Square steel tubes slide in one another in a robot's telescopic boom, with a nominal gap of 5 mm on each side. Plastic guide pads, 44 x 56 mm and 4 mm thick, lie in the gap. Two M6 screw tips, 36 mm apart on the long middle line, stand 3 mm in from the outer tube's wall and hold each pad. Behind the pad this part takes up the slack, to leave 0.2 mm of play a side. Tubes vary by a millimetre, so the fitter chooses to suit. Damp and grease get in. Six per boom make 600 a year.

For nominal tubes the thickness follows from the gap: 5 - 4 - 0.2 = 0.8 mm. A thin flat piece like this is cut by laser from sheet, and the same outline can be cut from another gauge for tubes that differ.

It is as large as the pad, 44 x 56 mm, so the pad is backed everywhere and cannot bend over an edge. Two 6.2 mm holes drop over the screw tips, which keep the shim from creeping along with the sliding tube. After 0.8 mm of shim the tips still reach 2.2 mm into the pad. The corners are rounded to 2 mm for the fitter's fingers.

Stainless steel 304 needs no coating, which would add to the thickness, and does not swell with rust in a joint that nobody sees.

CAD program (FreeCAD, mm):

```python
"""Pad shim."""

import FreeCAD as App
import Part
from FreeCAD import Vector

SHIM_T = 0.8
SLIDE_PAD_HOLES = [(0, -18), (0, 18)]


def holes(shape, d, *places):
    """Through holes along Z."""
    return shape.cut([Part.makeCylinder(d / 2, 2000, Vector(x, y, -1000)) for x, y in places])


shim = Part.makeBox(44, 56, SHIM_T, Vector(-22, -28, 0))
shim = shim.makeFillet(2, [e for e in shim.Edges if e.BoundBox.ZLength > SHIM_T / 2])
shim = holes(shim, 6.2, *SLIDE_PAD_HOLES)

result = shim
Part.show(result)
```
